A laser scanner rides on top of an indoor delivery rover, and this panel carries it and closes the parcel hold. The scanner's spin axis is the datum, x forward.

Requirements:
- Scanner, 170 g: M2.5 posts at (28, ±28) and (-42, ±20), screwed from below. Its lead goes down at (-34, 0) through a grommet for an 18 mm hole.
- Side walls: 244 mm apart inside and 260 mm outside, with 56.2 mm slots, 8 mm deep, at x = -136 and -14.
- Rear wall: its outer face is at x = -200, and it stands under the panel.
- Bulkhead: from x = 54 to 62, with two tabs 42 mm wide at y = ±42 that rise 3 mm above the panel's underside.
- Lid hinges: knuckles 6 mm across and 40 mm long at y = ±42. Their pins are at x = 63.5, 1.5 mm below the top face.
- The lid starts at x = 66.
- Dry use; two a year.

The scanner is light, so the panel is shaped by its neighbours rather than by strength. It is laser-cut from 8 mm plywood, which fills the walls' slots and lies flush with their top edges.

The panel is 264 mm long and fits between the walls. Two 56 mm tabs on each side reach out to the full 260 mm.

At the front edge, two notches 42.2 mm wide and 10 mm deep do two jobs. The bulkhead's tabs locate in their lower part, and the hinge knuckles lie above them. The pins can therefore sit almost in the roof's edge, which keeps the seam to the lid about 2 mm wide.

The scanner's holes are 2.9 mm for M2.5 screws. The lead's 18 mm hole lies between the four posts, so no cable runs over the outside.

The model, in FreeCAD:

```python
"""Roof."""

import FreeCAD as App
import Part
from FreeCAD import Vector


def both_sides(points):
    return [(x, side * y) for x, y in points for side in SIDES]


SIDES = (-1, 1)  # right, left
PLY = 8  # set to the sheet in hand, and the slots follow
PLAY = 0.2  # of a tab in its slot
CLEAR = {2.5: 2.9, 3: 3.4, 4: 4.5}  # clearance hole by screw
BODY_L = 400
BODY_W = 260
REAR = -BODY_L / 2
INNER_W = BODY_W - 2 * PLY
ROOF_FRONT = 64
TAB, TAB_X = 56, (-136, -14, 128)  # the roof has tabs at the first two only
BULKHEAD_X = 58
BULKHEAD_BACK = BULKHEAD_X - PLY / 2
TOP_TAB = 42
TOP_TAB_Y = 42
POSTS = both_sides([(28, 28), (-42, 20)])  # RPLIDAR A1 pattern, M2.5
ROOF_HOLE = (-34, 0)
GROMMET_HOLE = 18

roof = Part.makeBox(ROOF_FRONT - REAR, INNER_W, PLY, Vector(REAR, -INNER_W / 2, 0))
tabs = [Part.makeBox(TAB, BODY_W, PLY, Vector(x - TAB / 2, -BODY_W / 2, 0)) for x in TAB_X[:2]]
roof = roof.multiFuse(tabs).removeSplitter()

cuts = [
    Part.makeBox(
        2 * (ROOF_FRONT - BULKHEAD_BACK),
        TOP_TAB + PLAY,
        PLY,
        Vector(BULKHEAD_BACK, y - (TOP_TAB + PLAY) / 2, 0),
    )
    for x, y in both_sides([(ROOF_FRONT, TOP_TAB_Y)])
]
cuts.append(Part.makeCylinder(GROMMET_HOLE / 2, PLY, Vector(*ROOF_HOLE, 0)))
cuts += [Part.makeCylinder(CLEAR[2.5] / 2, PLY, Vector(x, y, 0)) for x, y in POSTS]

result = roof.cut(cuts).removeSplitter()
Part.show(result)
```
